We need a block that joins a plate carrier to its rail carriage and to the belt that drives it.

Measure from the middle of the carriage's top, y along the rail. The carriage is 27 wide in x and 45.4 long, with four M3 threads on a 20 x 20 square. The carrier's flat underside lies at z 9, and its four M3 screws, on the same square, pass down into the carriage. The belt is 6 wide. Its smooth back runs at x 18.2, from z -3.5 to 2.5. A clamp plate, 16 long, presses it from the +x side with two M3 screws at y ±4, z 5.3.

The belt pulls with up to 5 N. A 3.5 N plate sits 91 to the -x side. At one end of the 150 travel the carriage meets a fixed upright pin, 4 across, centred at x -10, y -24.7; the block must miss it. There it must also miss the belt's drive pulley, 16 across its flanges, centred at x 25, y -17.5 and reaching up to z 4. A fixed sensor beside the carriage, from x 14.5 outward, reaches up to z -5; the block passes over it. Dry, indoors, 1,000 a year.

This block sets the carrier's height and level, so its two faces must be flat and parallel. It is milled from 6061-T6 and anodised.

The body is 9 mm high, the whole distance from carriage to carrier, and 28 mm long. That surrounds the 20 mm screw square and keeps 8.7 mm clear of the end pin. Four 3.4 mm holes let the carrier's screws pass through, so one set of screws clamps the stack.

Toward the belt the block narrows to 16 mm, the clamp's length, and ends at x 18.2, right at the belt's back. The belt hangs partly below the carriage's top, so a lip 3.7 mm thick reaches down to z -4 and backs its full width. The lip clears the carriage's side by 1 mm and passes 1 mm above the sensor. The narrowing also keeps the block 3.2 mm clear of the pulley's flanges.

The clamp's M3 threads are 6 mm deep, two diameters. They lie above the belt and between the carrier's screw holes.

The model, in OpenSCAD:

```openscad
// Saddle.

$fn = 96;

FLOOR = 5;
SHEET = 1.5;
NEST_AT = [67, -86, 85.5];
CARRIER_T = 6;
BED_POST = 45;
BED_T = 6;
BED_Z = FLOOR + SHEET + BED_POST + BED_T;
RAIL_H = 13;
CAR_PITCH = 20;
CAR_Z = BED_Z + RAIL_H;
RAIL_X = 158;
BELT_X = 183;
PULLEY_R = 5.4;
BELT_T = 1.4;
PITCH = 0.5;  // M3
CLEAR = 3.4;
eps = 0.01;

module bore(d, depth) {
    translate([0, 0, -eps])
        cylinder(d = d, h = depth + eps);
}

// Blind threads, drilled three pitches deeper.
module tapped(m, depth) {
    bore(m, depth);
    bore(m - PITCH, depth + 3 * PITCH);
}

BELT_BACK = BELT_X - PULLEY_R - BELT_T - RAIL_X;  // from the carriage's middle
SADDLE_H = NEST_AT[2] - CARRIER_T - CAR_Z;
CLAMP_SCREWS = [[-4, 5.3], [4, 5.3]];

module outline() {
    hull() {
        for (y = [-12, 12])
            translate([-11.5, y])
                circle(r = 2);
        polygon([[13.5, -14], [BELT_BACK, -8], [BELT_BACK, 8], [13.5, 14]]);
    }
}

module saddle() {
    difference() {
        translate([0, 0, -4])
            linear_extrude(height = SADDLE_H + 4)
                outline();

        translate([-14, -15, -5])
            cube([28.5, 30, 5]);

        for (x = [-1, 1], y = [-1, 1])
            translate([x * CAR_PITCH / 2, y * CAR_PITCH / 2, 0])
                bore(CLEAR, SADDLE_H + eps);

        for (p = CLAMP_SCREWS)
            translate([BELT_BACK, p[0], p[1]])
                rotate([0, -90, 0])
                    tapped(3, 6);
    }
}

saddle();
```
